A drone's main board lies directly over its soft battery pouch, and sharp solder tails must never reach the pouch. Please design the barrier between them.

Heights are from the floor, x from the centre plane and y toward the tail. The board's underside is at z 42, its rear edge at y 45, and its tails hang down 1.2 mm. The tray's side rails end at z 39.7; they stand at x ±17.9 to ±18.9, from y −46 to 8 and from 15.4 to 37. The battery, 34 mm wide, spans y −62 to 43 with its top at z 38.6, and may swell by 1 mm. It is pushed in from the tail.

Six posts, 3.6 mm across, pass up to the board at x ±19.8, y 41, 11.7 and −50. The board is screwed to them after your part is in. On a rebound the battery can push up with 11 N. Quantity: 50,000 a year.

There are 2.3 mm between rails and board. A plate 0.9 mm thick on the rails leaves 1.4 mm above it, so tails of 1.2 mm clear it by 0.2 mm.

At the nose the lid runs to y −63, 1 mm past the battery's end at y −62. If it ended at y −60, 2 mm of pouch would lie under the board with no barrier.

Screws would need room that isn't there, so the board itself holds the lid down. Ribs 1.4 mm high rise from the plate to the board's underside: two lengthways at x ±15.5 and four across. They also stiffen the plate against the battery's 11 N. The board's layout must keep solder tails off these lines.

Notches 4 mm wide fit round the posts and keep the lid from sliding. The rear pair is open toward the tail.

At the doorway a tongue 20 mm wide rises 1.7 mm over 3 mm, so the incoming battery slides under the edge instead of butting against it. The tongue passes just under the board's rear edge, with 0.2 mm to spare, so the layout must also keep tails off the board behind y 43. ABS moulds this thin, flat shape in one piece, and it insulates.

CAD program (FreeCAD, mm):

```python
"""Bay lid. Notched round the main board's posts; the board bears on its ribs and keeps it down.
Here z is 0 at the plate's underside, which lies 39.7 above the floor; x and y are the brief's."""

import math
import FreeCAD as App
import Part
from FreeCAD import Vector

BODY_MID = -10
BOSS_D = 3.8
DRAFT = 0.6
LID_Z, LID_WALL, LID_SPAN, LID_RIB_X = 39.7, 0.9, (-63, 43), 15.5  # the bay's lid lies on the tray's rails, under the main board, reaches 1 past the pack's nose and leaves the pack room to swell
RAMP, LID_RAMP_HALF = (3, 1.7), 10  # the lid's tongue toward the door: length and rise, half width
MAIN_Z = 42
MAIN_HOLES = [(sx * 19.8, y) for sx in (1, -1) for y in (41, 11.7, -50)]


def rib(x, y, tip, root, size):
    """A rib or a slot, size at its tip and wider by its draft toward its root."""
    more = 2 * abs(root - tip) * math.tan(math.radians(DRAFT))
    wires = []
    for z, m in ((tip, 0), (root, more)):
        a, b = (size[0] + m) / 2, (size[1] + m) / 2
        corners = [Vector(x + i * a, y + j * b, z) for i, j in ((-1, -1), (1, -1), (1, 1), (-1, 1))]
        wires.append(Part.makePolygon(corners + corners[:1]))
    return Part.makeLoft(wires, True, True)


def ramp(y, z, thick, half, way):
    """A tongue that runs on from the end of a plate toward the door, down (-1) or up (1)."""
    length, rise = RAMP
    points = [(y, z), (y + length, z + way * rise), (y + length - 0.1, z + way * rise + thick), (y, z + thick)]
    profile = Part.makePolygon([Vector(-half, v, w) for v, w in points + points[:1]])
    return Part.Face(profile).extrude(Vector(2 * half, 0, 0))


def notch(x, y, through):
    """The room for a post: a slot across the plate's side, or one that runs out through its rear end."""
    half, r = (BOSS_D + 1.2) / 2, (BOSS_D + 0.2) / 2
    c, d = half - r, r * math.sqrt(0.5)
    if through:
        edges = [
            Part.LineSegment(Vector(x - c, y - r, 0), Vector(x + c, y - r, 0)),
            Part.Arc(Vector(x + c, y - r, 0), Vector(x + c + d, y - d, 0), Vector(x + half, y, 0)),
            Part.LineSegment(Vector(x + half, y, 0), Vector(x + half, y + 4, 0)),
            Part.LineSegment(Vector(x + half, y + 4, 0), Vector(x - half, y + 4, 0)),
            Part.LineSegment(Vector(x - half, y + 4, 0), Vector(x - half, y, 0)),
            Part.Arc(Vector(x - half, y, 0), Vector(x - c - d, y - d, 0), Vector(x - c, y - r, 0)),
        ]
    else:
        edges = [
            Part.LineSegment(Vector(x - c, y - r, 0), Vector(x + c, y - r, 0)),
            Part.Arc(Vector(x + c, y - r, 0), Vector(x + half, y, 0), Vector(x + c, y + r, 0)),
            Part.LineSegment(Vector(x + c, y + r, 0), Vector(x - c, y + r, 0)),
            Part.Arc(Vector(x - c, y + r, 0), Vector(x - half, y, 0), Vector(x - c, y - r, 0)),
        ]
    return Part.Face(Part.Wire([e.toShape() for e in edges])).extrude(Vector(0, 0, LID_WALL))


(front, rear), top = LID_SPAN, MAIN_Z - LID_Z
side = MAIN_HOLES[0][0]
lid = Part.makeBox(2 * side, rear - front, LID_WALL, Vector(-side, front, 0))
lid = lid.makeFillet(1, [e for e in lid.Edges if e.BoundBox.ZLength > LID_WALL / 2])
for x, y in MAIN_HOLES:
    lid = lid.cut(notch(x, y, y > rear - BOSS_D))

parts = [ramp(rear, 0, LID_WALL, LID_RAMP_HALF, 1)]
parts += [rib(sx * LID_RIB_X, BODY_MID, top, 0.5, (0.9, 92)) for sx in (1, -1)]
parts += [rib(0, BODY_MID + dy, top, 0.5, (2 * LID_RIB_X, 0.9)) for dy in (-44, -15, 15, 44)]

result = lid.multiFuse(parts).removeSplitter()
Part.show(result)
```
